This part joins a spray drone's leg to its landing skid.

Datum: the crossing of both axes, which meet at a right angle.
- Skid: an 18 mm tube that passes straight through.
- Leg: a 20 mm tube, cut square 23 mm from the datum.
- The skid's axis runs 19 mm above the ground.
- A foam sleeve begins 34.5 mm along the skid.
- In a 2 g landing the ground pushes up with 228 N; the leg leans 20° from vertical.
- Neither tube may slip or turn, and both must be replaceable with a hex key.
- The skid's place along its length must be found without measuring.
- Mud, stubble, farm chemicals.
- 12,000 a year.

Two tubes need two grips, but one slit can serve both. It runs from the leg collar's open end down through the neck and into the top of the skid's ring. Two M3 screws, one on each side, close the collar on the leg. A third crosses the neck 15 mm above the datum and closes the ring on the skid.

Along the leg the landing pushes with 228 × cos 20° = 214 N. The leg stands on a ledge in the collar, so this push doesn't rely on friction. The collar grips 23 mm of it.

The ring is 30 mm long and ends 19.5 mm short of the foam. With 3 mm walls it reaches 12 mm below the axis and stays 7 mm off hard ground. A 3.1 mm hole through ring and skid takes a peg that sets the skid while the screws are tightened.

It is moulded in glass-filled nylon, parted through the slit, with one core for the leg and two for the skid.

The model, in build123d:

```python
"""Tee."""

import functools
import math
from build123d import *

DRAFT = 0.7
LEAN = math.tan(math.radians(DRAFT))
M3_CLEAR = 3.4
LEG_D = 20
SKID_D = 18
COLLAR_D, SLIT, EAR_X, EAR_R, EAR_SEAT = 26, 1.6, 16.6, 4.9, 4.5
TEE_RING, TEE_LENGTH, TEE_STOP, TEE_EAR, TEE_NECK, TEE_NECK_SEAT = 30, 46, 23, 39, 15, 7.5
SETTING_HOLE = 3.1


def polygon(points, radius=0, plane=Plane.XY):
    with BuildSketch(plane) as shape:
        Polygon(*points, align=None)
        if radius:
            fillet(shape.vertices(), radius)
    return shape.sketch


def rounded(points, radii, plane=Plane.XY):
    """A polygon with a radius of its own at each corner."""
    corners = []
    for before, here, after, r in zip([points[-1], *points], points, [*points[1:], points[0]], radii):
        a, b = ((Vector(p) - Vector(here)).normalized() for p in (before, after))
        half = math.radians(a.get_angle(b)) / 2
        corners.append([Vector(here) + way * r for way in (a / math.tan(half), (a + b).normalized() * (1 / math.sin(half) - 1), b / math.tan(half))])
    edges = []
    for here, after, r in zip(corners, [*corners[1:], corners[0]], radii):
        edges += ([Edge.make_three_point_arc(*here)] if r else []) + [Edge.make_line(here[2], after[0])]
    return Sketch([plane * Face(Wire(edges))])


def bar(x0, x1, y0, y1, z0, z1, draft=DRAFT):
    """A block with its sizes at z0, narrowing toward z1."""
    with BuildPart() as block:
        with BuildSketch(Plane(((x0 + x1) / 2, (y0 + y1) / 2, z0), x_dir=(1, 0, 0), z_dir=(0, 0, z1 - z0))):
            Rectangle(x1 - x0, y1 - y0)
        extrude(amount=abs(z1 - z0), taper=draft)
    return block.part


def rod(start, way, d, length):
    return Solid.make_cylinder(d / 2, length, Plane(start, z_dir=way))


def revolved(profile, axis=Axis.X):
    """A turned body from (along, diameter) corners."""
    with BuildPart() as body:
        points = [(s, d / 2) if axis == Axis.X else (d / 2, s) for s, d in profile]
        revolve(polygon(points, plane=Plane.XY if axis == Axis.X else Plane.XZ), axis)
    return body.part


def clamp_ears(heights, side=1):
    """Lugs for the screws that draw a slit collar shut; the nuts sink into their -y ends."""
    with BuildPart() as ears:
        for z in heights:
            shape = rounded([(side * 8, z - EAR_R), (side * (EAR_X + EAR_R), z - EAR_R), (side * (EAR_X + EAR_R), z + EAR_R), (side * 8, z + EAR_R)][::side], [0, EAR_R - 0.2, EAR_R - 0.2, 0], Plane.XZ)
            extrude(shape, amount=EAR_SEAT + 2.2, taper=1)
            extrude(shape, amount=-EAR_SEAT, taper=1)
    return ears.part


def screw_way(x, z, seat):
    """A clearance hole along y, with a seat for the head at +y and a hexagon pocket for the nut at -y."""
    with BuildPart() as way:
        add([rod((x, -seat, z), (0, 1, 0), M3_CLEAR, 2 * seat), Solid.make_cone(3.1, 3.2, 6, Plane((x, seat, z), z_dir=(0, 1, 0)))])
        with BuildSketch(Plane.XZ.offset(seat)):
            with Locations((x, z)):
                RegularPolygon(2.8, 6, major_radius=False, rotation=30)
        extrude(amount=6, taper=-1)
    return way.part


def collar_bore(z0, z1, slit_to, sides=(1,)):
    """The seat for a leg from its mouth at z0 to z1, and the slit."""
    lead = math.copysign(0.7, z1 - z0)
    with BuildPart() as bore:
        add(revolved([(z0, 0), (z0, LEG_D + 1.4), (z0 + lead, LEG_D), (z1, LEG_D), (z1, 0)], Axis.Z))
        for side in sides:
            thin = SLIT / 2 - abs(slit_to - z0) * LEAN * 0.75
            extrude(polygon([(-SLIT / 2, z0), (SLIT / 2, z0), (thin, slit_to), (-thin, slit_to)], plane=Plane.YZ), amount=EAR_X + EAR_R + 1, dir=(side, 0, 0))
    return bore.part


def setting_hole(z):
    """Across a fitting and its tube, along y."""
    return rod((0, -COLLAR_D, z), (0, 1, 0), SETTING_HOLE, 2 * COLLAR_D)


def tee_leg_bore():
    with BuildPart() as bore:
        add(collar_bore(TEE_LENGTH, TEE_STOP, SKID_D / 2 - 4, (1, -1)))
        add(revolved([(5, 0), (5, 10), (13, 10.4), (TEE_STOP - 3, LEG_D - 2.6), (TEE_STOP + 1, LEG_D - 2.4), (TEE_STOP + 1, 0)], Axis.Z))
        add([bar(-3.6, 3.6, *sorted((side * 4.8, side * LEG_D / 2)), 4, TEE_NECK + 4.2) for side in (1, -1)], mode=Mode.SUBTRACT)  # pads behind the neck screw's head and nut
    return bore.part


def tee_skid_bore():
    half = TEE_RING / 2
    return revolved([(-half, 0), (-half, SKID_D + 1.2), (0.6 - half, SKID_D), (half - 0.6, SKID_D), (half, SKID_D + 1.2), (half, 0)])


@functools.cache
def make_tee():
    """About the crossing of leg and skid; the skid lies along x."""
    with BuildPart() as tee:
        add(rod((-TEE_RING / 2, 0, 0), (1, 0, 0), SKID_D + 6, TEE_RING))
        add(revolved([(5, 0), (5, 17), (12, 17), (TEE_STOP - 3, COLLAR_D), (TEE_LENGTH, COLLAR_D), (TEE_LENGTH, 0)], Axis.Z))
        add([clamp_ears([TEE_EAR], side) for side in (1, -1)])
        add(Solid.make_cone(5, 4.7, TEE_NECK_SEAT + 2.5, Plane((0, 0, TEE_NECK), z_dir=(0, -1, 0))))
        add([tee_leg_bore(), tee_skid_bore(), setting_hole(0), screw_way(0, TEE_NECK, TEE_NECK_SEAT), *(screw_way(side * EAR_X, TEE_EAR, EAR_SEAT) for side in (1, -1))], mode=Mode.SUBTRACT)
    return tee.part


result = make_tee()
```
